Below the top plate of a felling head's hanger, this piece carries the lower ends of two gathering arms and their cylinders. With the origin on the rotator's axis, x sideways and y to the rear, it takes bosses with 36 mm spigots at (±220, −196) and (±132, 87), each loaded with 16 kN in its plane, M8 keeper screws 45 mm ahead of the rear pair, M10 buffers at (±176, −78) that push up with 11 kN each, and a wall above it at y = −114 to −106, whose two 50 mm tabs go through it at x = ±95. It rests on two 15 mm legs with inner faces at x = ±217, from y = −102 to 38, and lies between them behind that; a 75 mm tilt cylinder hangs at the rear in the middle, its hoses come down at (±18, −30), and a socket must reach a bolt above (0, −86). 120 a year.

The buffers load this shelf hardest. Each pushes 11 kN, 41 mm inside a leg. If a strip 100 mm wide carries that, 10 mm plate sees about 270 MPa, which S355 bears. The bosses add only 16 kN over 36 × 10 mm, or 44 MPa.

I laser-cut it as a U. The opening between its arms is about 200 mm wide and runs from the rear to y = −92, so the tilt cylinder and its hoses pass freely. At the front of the opening a 36 mm hole breaks into the edge, which lets a socket up to the rotator's front bolt.

Each side steps in from x = 232 to 217 at y = 38. The front part lies on the legs' shoulders and the rear part fits between the legs, so the step also locates the shelf for welding. Two slots take the wall's tabs. The buffer and keeper threads are tapped straight into the plate.

The part in CadQuery (millimetres):

```python
"""Shelf, with its underside on z = 0. The origin lies 128 mm ahead of the rotator's axis."""

import math
import cadquery as cq


def polar(centre, radius, angle):
    return centre[0] + radius * math.cos(math.radians(angle)), centre[1] + radius * math.sin(math.radians(angle))


def heading(a, b):
    return math.degrees(math.atan2(b[1] - a[1], b[0] - a[0]))


def left(point):
    return (-point[0], *point[1:])


SEAM = 0.4  # play of a boss, post or tab in the plate hole that locates it for welding
TAB = 50
SIDE_X, SIDE_T = 170, 12
SMALL_FLAG = (22, 13, 45, 8, 16, 8)
STUD_D = 10  # thread of the buffers
LEG_X = 217
LEG_T = 15
WALL_TAB_X = 95
SHELF_T = 10
WINDOW_Y = 166
WALL_Y = 22
WALL_T = 8
BUFFER_AT = (SIDE_X + SIDE_T / 2, 50)
ROTATOR = (0, 128)
FLANGE_PCD = 173
FLANGE_BOLTS = [polar(ROTATOR, FLANGE_PCD / 2, 30 + 60 * k) for k in range(6)]
BOX_PIVOT = (220, -68)
BOX_BOSS_SPIGOT = 36
BOX_ANCHOR = (132, 215)


def band(*discs):
    """The outline of a taut band laid anticlockwise round discs (x, y, r). A negative r is a hollow, 0 a sharp corner."""
    runs = []
    for a, b in zip(discs, discs[1:] + discs[:1]):
        out = heading(a, b) - 90 + math.degrees(math.asin((a[2] - b[2]) / math.dist(a[:2], b[:2])))
        runs.append((polar(a, a[2], out), polar(b, b[2], out), out))
    outline = cq.Workplane("XY").moveTo(*runs[0][0])
    for (_, end, out), (after, _, out_after), disc in zip(runs, runs[1:] + runs[:1], discs[1:] + discs[:1]):
        outline = outline.lineTo(*end)
        if disc[2]:
            turn = (out_after - out) % 360 if disc[2] > 0 else -((out - out_after) % 360)
            outline = outline.threePointArc(polar(disc, disc[2], out + turn / 2), after)
    return outline.close()


def both_sides(*half):
    """A right half, listed from the front to the back, and its mirror image."""
    return (*half, *(left(p) for p in reversed(half)))


def pair(point):
    return [left(point), point]


def flag_screw(pin, flag, angle):
    return polar(pin, flag[2], angle)


result = (
    band(
        (0, -152, -100),
        *both_sides(
            (*BOX_PIVOT, 42),
            (LEG_X + LEG_T + 40, 20, -40),
            (LEG_X + LEG_T, WINDOW_Y, 0),
            (LEG_X, WINDOW_Y, 0),
            (LEG_X - 20, 232, 20),
            (110, 232, 20),
            (65, 76, -40),
        ),
    )
    .extrude(SHELF_T)
    .faces(">Z")
    .workplane(origin=(0, 0, 0))
    .pushPoints(pair(BOX_PIVOT) + pair(BOX_ANCHOR))
    .hole(BOX_BOSS_SPIGOT + SEAM)
    .pushPoints(pair(flag_screw(BOX_ANCHOR, SMALL_FLAG, -90)))
    .hole(8)
    .pushPoints(pair(BUFFER_AT))
    .hole(STUD_D)
    .pushPoints([FLANGE_BOLTS[4]])
    .hole(36)  # a socket passes here to the rotator's front bolt
    .pushPoints(pair((WALL_TAB_X, WALL_Y - WALL_T / 2)))
    .rect(TAB + SEAM, WALL_T + SEAM)
    .cutThruAll()
)
```
